- The column under a robot arm on a rover's deck.
- It stands on a square base plate, 150 mm wide with a 90 mm hole, and carries a round top plate with a 60 mm hole. The plates' facing sides are 452.7 mm apart.
- Four M8 screws come through the top plate on a 132 mm circle, and mustn't meet the column.
- An electronics bay surrounds the lower part. Its lid, 212 mm above the base plate, has a 130 mm opening that a rubber ring seals against the column.
- Three cores of 2 mm come down from the arm and must enter the bay, toward the front.
- Tilting load: 250 N m at the bottom.
- Salt spray above the lid.
- Ten a year.

A round tube suits the rubber ring in the lid and carries tilt equally in all directions. The M8 screws leave 132 − 8 = 124 mm between them, so I take 120 mm, with 2 mm to spare all round. The weld to the top plate has to stop short of the screw holes. That leaves four gaps in it, through which spray would seep into the tube and down to the bay. So I have them filled with polyurethane sealant after welding, with the threads kept clean.

With a 4 mm wall the section modulus is 40,900 mm³. The stress is 250,000/40,900 = 6 MPa, so strength doesn't set the wall, and the softening beside a weld does no harm.

The tube is 6061-T6, sawn to 452.7 mm and welded to both plates. The cores run down inside it. They leave by a 20 mm hole in the front wall, 145 mm up. That is 67 mm below the lid, so the leads pass from the arm into the bay without crossing the wet side. The hole's bare edge would chafe them as the rover shakes, so I line it with a rubber grommet, for a 20 mm hole in a 4 mm wall, before the cores are drawn in. The grommet is bought, and the program draws only its hole.

The part in build123d (millimetres):

```python
"""Pedestal tube."""

import math
from build123d import *

UP = (Align.CENTER, Align.CENTER, Align.MIN)
DOWN = (Align.CENTER, Align.CENTER, Align.MAX)
CUT = Mode.SUBTRACT
Z = Vector(0, 0, 1)


def polar(r, degrees):
    return r * math.cos(math.radians(degrees)), r * math.sin(math.radians(degrees))


def frame(at, z=Z, x=None):
    return Location(Plane(origin=at, x_dir=x, z_dir=z))


def spokes(angles, r, z):
    """Places on a round face, looking outward."""
    return [frame((*polar(r, a), z), (*polar(1, a), 0), Z) for a in angles]


def rod(d, z0, z1, mode=Mode.ADD, at=(0, 0)):
    with Locations((*at, min(z0, z1))):
        Cylinder(d / 2, abs(z1 - z0), align=UP, mode=mode)


def drill(places, d, depth):
    with Locations(*places):
        Cylinder(d / 2, depth, align=DOWN, mode=CUT)


def make_ring(bore, outside, length):
    """A round tube that stands on z = 0; solid if bore is 0."""
    with BuildPart() as p:
        rod(outside, 0, length)
        if bore:
            rod(bore, 0, length, CUT)
    return p.part


BOX_H = 206
BOX_CLEARANCE = 204.3
FOOT_Z = 900


def tube(d, wall, length):
    return make_ring(d - 2 * wall, d, length)


BOX_TOP, DECK_PLATE_T = BOX_CLEARANCE + BOX_H, 8
BAY_Z = BOX_TOP + DECK_PLATE_T
BAY_T = 2
FLOOR_Z = BAY_Z + BAY_T
PEDESTAL_BASE_T = 12
PEDESTAL_TUBE = (120, 4)
PEDESTAL_TOP_T = 15
PEDESTAL_TUBE_L = FOOT_Z - PEDESTAL_TOP_T - FLOOR_Z - PEDESTAL_BASE_T
PEDESTAL_CABLE_Z = 145

with BuildPart() as p:
    add(tube(*PEDESTAL_TUBE, PEDESTAL_TUBE_L))  # sealant fills the four gaps in its upper weld
    drill(spokes([90], PEDESTAL_TUBE[0] / 2, PEDESTAL_CABLE_Z), 20, 10)  # for a rubber grommet, which keeps the cores off the edge

result = p.part
```
